- Holds a SCARA robot arm on a table and houses its shoulder motor and electrics. Datum: shoulder axis, table face z = 0, x to the rear.
- Table: four M10 at x −55 and 125, y ±95; two 6 mm dowels at x −25 and 95, y 95.
- On top: a Ø150 steel ring, underside at z 158.5, with a Ø100 spigot, six M6 screws on Ø122 and a 4 mm dowel at x 61, y 0 that clocks it. The drive under it, Ø98 at its widest, goes in from above and hangs down to z 41.
- Two 24 mm square stop blocks, centred at x 82, y ±43, each pushed sideways with 1.4 kN by a steel dog on the arm, through a urethane buffer that stands 5 mm thick beside the block in its pocket.
- A conduit enters from above at x 124, through a 58 mm square plate, 1.5 thick and centred at x 123, that lies flush in the top; its nut, under the plate, is 42 mm across.
- A 3 mm floor plate with electronics closes it from below. Wiring is done by hand from behind, where a 138 × 150 mm panel, 2 thick, then closes it on a foam gasket. An earth bar, 10 × 70 mm, is screwed to the base inside this opening, upright at y 48.5, z 98 and facing the rear.
- Loads: 127 N m turning, about 100 N m tipping at rest.
- Dry hall; 1,000 a year; modest tool money.

This is a deep box with bosses and seats, needed 1,000 times a year, so I cast it in A356 in a gravity die. It is poured upright: a core from below forms the room, and a slide forms the 112 × 124 mm rear window for hands and wiring. The outside has 0.75° of draft and the room 1°, which leaves side walls of 7 to 8 mm.

The roof is 14 mm thick, 12.5 under the ring, to carry the tipping moment and full M6 threads. A bored Ø100 register centres the ring and lets the drive drop through. Each stop block sits in a pocket 8 mm deep, so the pocket's walls take the 1.4 kN and not the screw; a boss beneath gives its M8 thread 16 mm. The foot is 10 mm thick and 214 wide, enough for a 20 mm washer to lie flat beside the wall's blend. Seats, registers and threads are milled from below, above and behind.

The part in build123d (millimetres):

```python
"""Base."""

import math
from dataclasses import dataclass
from functools import cache
from build123d import *

UP = (Align.CENTER, Align.CENTER, Align.MIN)
DOWN = (Align.CENTER, Align.CENTER, Align.MAX)
PITCH = {3: 0.5, 4: 0.7, 5: 0.8, 6: 1, 8: 1.25, 10: 1.5}  # ISO metric coarse
CLEAR = {3: 3.4, 4: 4.5, 5: 5.5, 6: 6.6, 8: 9, 10: 11}  # ISO 273 medium
STOCK = 1.5  # on the machined faces of castings
LEAD = 0.5  # lead-in chamfers
PLATE_GAP, BLOCK_GAP = 0.4, 0.1  # round plates and stops in their recesses


def polar(r, angle, x=0, y=0):
    return x + r * math.cos(math.radians(angle)), y + r * math.sin(math.radians(angle))


def circle_of(count, d, start=0, x=0):
    return [polar(d / 2, start + 360 * k / count, x) for k in range(count)]


def pairs(y, *xs):
    return [(x, side * y) for x in xs for side in (-1, 1)]


def lean(height, angle):
    return height * math.tan(math.radians(angle))


@dataclass(frozen=True)
class Holes:
    """Like holes, with their mouths at z on a face; way is -1 where the mouths look down."""

    at: list
    z: float
    d: float
    depth: float
    how: str = "drill"  # or tap, ream
    way: int = 1
    blind: bool = False
    head: tuple = (0, 0)  # counterbore: diameter, depth
    sink: float = 0  # countersink diameter
    face: Location = Location()

    @property
    def core(self):
        """Diameter and depth of the drill under a thread."""
        return {8: 6.8}.get(self.d, self.d - PITCH[self.d]), self.depth + 3 * PITCH[self.d] * self.blind

    def mouths(self, above=0):
        return [self.face * Pos(x, y, self.z + self.way * above) * Rot(90 - 90 * self.way, 0, 0) for x, y in self.at]

    def seats(self):
        """Where the screw heads bear."""
        return self.mouths(-self.head[1])

    def threads(self):
        return [{"male": False, "d": self.d, "pitch": PITCH[self.d], "from": list(a.position), "to": list(b.position)}
                for a, b in zip(self.mouths(), self.mouths(-self.depth))]


J1_RANGE = 132
STOP_PAST = 0.5  # degrees from the end of a range to the buffer
BUFFER_T = 5
DOG_X = -88.5
DOG_R = 11
DOG_W = 28
STOP_BLOCK, STOP_CORNER, STOP_BACK, STOP_SCREW_X = 24, 1.6, 4, -4.5  # a square set diagonally, its rear corner cut off: one block serves both sides
STOP_SUNK = 8
STOP_BOSS = (24, 10)
BASE_R, BASE_BACK, BASE_H, BASE_DRAFT = 77, 155, 160, 0.75
FOOT_FRONT, FOOT_H, FOOT_CORNER, FOOT_BLEND, FOOT_EDGE = -78.5, 10, 11, 5, 1
FOOT_W, FOOT_Y = 214, 95  # a 20 mm washer lies flat beside the blend
ROOM_R, ROOM_BACK, ROOM_H, ROOM_CORNER = 70, 146, 146, 24
RING_D = 150
RING_Z = 158.5
RING_SPIGOT = (100, 4.5)
CONDUIT_HOLE, CONDUIT_HOLE_AT = 48, (121.5, 0)
CONDUIT_PLATE, CONDUIT_PLATE_X, THIN = 58, 123, 1.5
PANEL_SIZE, PANEL_Z, PANEL_T, PANEL_CORNER = (138, 150), 80, 2, 6
WINDOW = (112, 124)
GASKET = (126, 138)
GASKET_CORNERS = (16, 9)
CONDUIT_HOLE_END = PANEL_Z + WINDOW[1] / 2 - 2  # the hole runs out into the rear window
GASKET_SUNK = 1.35
FLOOR_FRONT = -74
FLOOR_BACK = 149.5
FLOOR_W = 160
FLOOR_SUNK = 5.5
BACK = Plane((BASE_BACK, 0, 0), (0, 1, 0), (1, 0, 0)).location  # the rear face: x across, y up
RING_AT = circle_of(6, 122, 30)
DOG_ENDS = [(Rot(0, 0, side * (180 - J1_RANGE - STOP_PAST)) * Pos(-DOG_X, side * (DOG_R - DOG_W / 2))).position for side in (-1, 1)]  # centres of its round ends, at the buffers
STOP_PLACES = [Pos(*polar(DOG_R + BUFFER_T + STOP_BLOCK / 2, -side * 45, end.X, end.Y), BASE_H - STOP_SUNK) for side, end in zip((-1, 1), DOG_ENDS)]
STOP_FACES = [Rot(0, 0, 180 - side * 45) * Pos(STOP_BLOCK / 2, 0) for side in (-1, 1)]  # on a block; x points at the dog
CONDUIT_AT = pairs(24, CONDUIT_PLATE_X - 24, CONDUIT_PLATE_X + 24)
PANEL_AT = [(y, PANEL_Z + z) for z, y in pairs(62.5, -69, 69)]
FLOOR_AT = pairs(73.5, 0, 135) + pairs(52, -52)
BAR_AT, BAR_DEEP, BAR_SIZE, BAR_PITCH = (48.5, 98), 25.5, (10, 70, 8), 12
BAR_LEDGE, BAR_SEAT = (42, 61, 11), (16, 82)  # the ledge's inner edge, lower end and thickness; its milled seat
BAR_HOLES = pairs(2.5 * BAR_PITCH, 0)
FOOT_HOLES = Holes(pairs(FOOT_Y, -55, 125), 0, CLEAR[10], FOOT_H, way=-1)  # four M10 on 180 x 190
FOOT_DOWELS = Holes([(-25, FOOT_Y), (95, FOOT_Y)], 0, 6, FOOT_H, "ream", -1)
FLOOR_TAPS = Holes(FLOOR_AT, FLOOR_SUNK, 4, 8, "tap", -1, True)
RING_TAPS = Holes(RING_AT, RING_Z, 6, RING_Z - ROOM_H, "tap")
STOP_TAPS = Holes([(place.position.X + STOP_SCREW_X, place.position.Y) for place in STOP_PLACES], BASE_H - STOP_SUNK, 8, BASE_H - STOP_SUNK - ROOM_H + STOP_BOSS[1], "tap")
BAR_TAPS = Holes([(BAR_AT[0] + x, BAR_AT[1] + y) for x, y in BAR_HOLES], -BAR_DEEP, 4, BAR_LEDGE[2] + STOCK, "tap", face=BACK)
DOWEL_HOLES = (3.98, 4.03)
RING_DOWEL = Holes([(61, 0)], RING_Z, DOWEL_HOLES[0], RING_Z - ROOM_H, "ream")  # clocks the ring
CONDUIT_TAPS = Holes(CONDUIT_AT, BASE_H - THIN, 4, 8, "tap", blind=True)
PANEL_TAPS = Holes(PANEL_AT, -PANEL_T, 4, 7, "tap", blind=True, face=BACK)


def drill(*groups):
    """Cuts the holes into the part that is being built."""
    for holes in groups:
        with Locations(*holes.mouths()):
            Cylinder(holes.d / 2, holes.depth, align=DOWN, mode=Mode.SUBTRACT)
            if holes.how == "tap" and holes.blind:
                Cylinder(holes.core[0] / 2, holes.core[1], align=DOWN, mode=Mode.SUBTRACT)
            if holes.head[0]:
                Cylinder(holes.head[0] / 2, holes.head[1], align=DOWN, mode=Mode.SUBTRACT)
            if holes.sink:
                Cone(holes.d / 2, holes.sink / 2, (holes.sink - holes.d) / 2, align=DOWN, mode=Mode.SUBTRACT)


def disc(d, z0, z1, at=(0, 0), mode=Mode.ADD):
    with Locations((*at, z0)):
        Cylinder(d / 2, z1 - z0, align=UP, mode=mode)


def bore(d, z0, z1, at=(0, 0)):
    disc(d, z0, z1, at, Mode.SUBTRACT)


def drafted(d, z_root, z_tip, at=(0, 0), angle=2, mode=Mode.ADD):
    """A round boss or cored hole, d across at its tip and wider at its root."""
    height = abs(z_tip - z_root)
    with Locations(Pos(*at, z_root) * Rot(180 * (z_tip < z_root), 0, 0)):
        Cone(d / 2 + lean(height, angle), d / 2, height, align=UP, mode=mode)


def lead_in(d, z, way=1, at=(0, 0)):
    """Chamfers the mouth of a bore."""
    with Locations(Pos(*at, z) * Rot(90 - 90 * way, 0, 0)):
        Cone(d / 2, d / 2 + LEAD, LEAD, align=DOWN, mode=Mode.SUBTRACT)


def rounded(size, radius, at=(0, 0)):
    with BuildSketch() as sketch:
        with Locations(at):
            RectangleRounded(*size, radius)
    return sketch.sketch


def prism(sketch, z0, z1, taper=0, mode=Mode.ADD, face=Location()):
    """Extrudes a plan from z0 to z1; a positive taper narrows it on the way."""
    plan = face * Pos(0, 0, z0) * sketch
    return extrude(plan, abs(z1 - z0), dir=Plane(face).z_dir * math.copysign(1, z1 - z0), taper=taper, mode=mode)


def level(part, z):
    """The edges that lie flat at height z."""
    return [e for e in part.edges() if abs(e.bounding_box().min.Z - z) < 1e-3 and abs(e.bounding_box().max.Z - z) < 1e-3]


def d_plan(r, back, corner=0, x=0):
    """Round in front, square behind."""
    with BuildSketch() as sketch:
        with BuildLine():
            front = ThreePointArc((x, r), (x - r, 0), (x, -r))
            Polyline(front @ 1, (x + back, -r), (x + back, r), front @ 0)
        make_face()
        if corner:
            fillet(sketch.vertices().group_by(Axis.X)[-1], corner)
    return sketch.sketch


def floor_plan(grow=0):
    return rounded((FLOOR_BACK - FLOOR_FRONT + 2 * grow, FLOOR_W + 2 * grow), 8.5 + grow, ((FLOOR_FRONT + FLOOR_BACK) / 2, 0))


def panel_plan(grow=0):
    return rounded((PANEL_SIZE[0] + 2 * grow, PANEL_SIZE[1] + 2 * grow), PANEL_CORNER + grow, (0, PANEL_Z))


def gasket_plan(grow=0):
    return rounded((GASKET[0] + 2 * grow, GASKET[1] + 2 * grow), GASKET_CORNERS[0] + grow, (0, PANEL_Z))


def conduit_plate_plan(grow=0):
    return rounded((CONDUIT_PLATE + 2 * grow,) * 2, 5.5 + grow, (CONDUIT_PLATE_X, 0))


def stop_plan(grow=0, face=None):
    """A stop block or, with one of its faces, the pocket that also takes the buffer there."""
    with BuildSketch() as sketch:
        Rectangle(STOP_BLOCK + 2 * grow, STOP_BLOCK + 2 * grow, rotation=45)
        if face:
            with Locations(face):
                Rectangle(2 * (BUFFER_T + grow), STOP_BLOCK + 2 * grow)
        split(bisect_by=Plane.YZ.offset(STOP_BACK + grow), keep=Keep.BOTTOM)
        fillet(sketch.vertices(), STOP_CORNER + grow)
    return sketch.sketch


def bar_seat_plan():
    """It is open toward the window's middle."""
    return rounded(BAR_SEAT, 5.5, (BAR_AT[0] + BAR_SIZE[0] / 2 + 1 - BAR_SEAT[0] / 2, BAR_AT[1]))


def base_room():
    """The hollow that the die's core forms from below."""
    with BuildSketch() as ledge:
        with Locations((BASE_BACK - BAR_DEEP - BAR_LEDGE[2], BAR_LEDGE[0])):
            RectangleRounded(ROOM_R, ROOM_R, 3, align=(Align.MIN, Align.MIN))
    with BuildPart() as part:
        prism(d_plan(ROOM_R, ROOM_BACK, ROOM_CORNER), -STOCK, ROOM_H, 1)
        for at in STOP_TAPS.at:
            drafted(STOP_BOSS[0], ROOM_H, ROOM_H - STOP_BOSS[1], at, 10, Mode.SUBTRACT)
        prism(ledge.sketch, BAR_LEDGE[1], ROOM_H, -1, Mode.SUBTRACT)
        fillet(part.edges(Select.LAST) + level(part, ROOM_H), 2.5)
    return part.part


def base_window():
    """The rear opening, which a slide forms, down to the earth bar's ledge."""
    with BuildPart() as part:
        prism(rounded(WINDOW, 8, (0, PANEL_Z)), 0, STOCK - BAR_DEEP, 1.5, face=BACK)
        fillet(part.edges().group_by(Axis.X)[0], 1.5)
    return part.part


@cache
def base_casting():
    with BuildPart() as part:
        prism(d_plan(BASE_R, BASE_BACK + 20), FOOT_H, BASE_H, BASE_DRAFT)
        fillet(level(part, BASE_H), 2)
        with Locations((0, 0, FOOT_H)):
            Box(4 * BASE_BACK, 2 * FOOT_W, FOOT_H + STOCK, align=DOWN)
        fillet([e for e in level(part, FOOT_H) if abs(e.center().Y) < BASE_R + 1 and abs(e.center().X) < BASE_BACK + 10], FOOT_BLEND)
        foot = rounded((BASE_BACK - FOOT_FRONT, FOOT_W), FOOT_CORNER, ((BASE_BACK + FOOT_FRONT) / 2, 0))
        with BuildPart(mode=Mode.INTERSECT):
            prism(foot, -STOCK, BASE_H + 1, BASE_DRAFT)
            with Locations((BASE_BACK, 0, -STOCK)):
                Box(20, 2 * (BASE_R + FOOT_BLEND + 1), BASE_H + 5, align=(Align.MAX, Align.CENTER, Align.MIN))
        fillet([e for e in level(part, FOOT_H) if abs(e.center().Y) > FOOT_Y], FOOT_EDGE)
        add([base_room(), base_window()], mode=Mode.SUBTRACT)
        drafted(RING_SPIGOT[0] - 2 * STOCK - 1, BASE_H, ROOM_H, mode=Mode.SUBTRACT)
        drafted(CONDUIT_HOLE - 2 * STOCK - 1, BASE_H, ROOM_H, CONDUIT_HOLE_AT, mode=Mode.SUBTRACT)
    return part.part


with BuildPart() as part:
    add(base_casting())
    split(bisect_by=Plane.XY)
    prism(floor_plan(PLATE_GAP), 0, FLOOR_SUNK, mode=Mode.SUBTRACT)
    bore(RING_D + 2 * PLATE_GAP, RING_Z, BASE_H)
    bore(RING_SPIGOT[0], ROOM_H, RING_Z)
    lead_in(RING_SPIGOT[0], RING_Z)
    prism(conduit_plate_plan(PLATE_GAP), BASE_H - THIN, BASE_H, mode=Mode.SUBTRACT)
    bore(CONDUIT_HOLE, CONDUIT_HOLE_END, BASE_H, CONDUIT_HOLE_AT)
    for place, face in zip(STOP_PLACES, STOP_FACES):
        prism(stop_plan(BLOCK_GAP, face), 0, STOP_SUNK, mode=Mode.SUBTRACT, face=place)
    prism(panel_plan(PLATE_GAP), -PANEL_T, 1, mode=Mode.SUBTRACT, face=BACK)
    prism(gasket_plan(PLATE_GAP), -PANEL_T - GASKET_SUNK, 0, mode=Mode.SUBTRACT, face=BACK)
    prism(bar_seat_plan(), -BAR_DEEP, 0, mode=Mode.SUBTRACT, face=BACK)
    drill(FOOT_HOLES, FOOT_DOWELS, FLOOR_TAPS, RING_TAPS, RING_DOWEL, STOP_TAPS, CONDUIT_TAPS, PANEL_TAPS, BAR_TAPS)

result = part.part
```
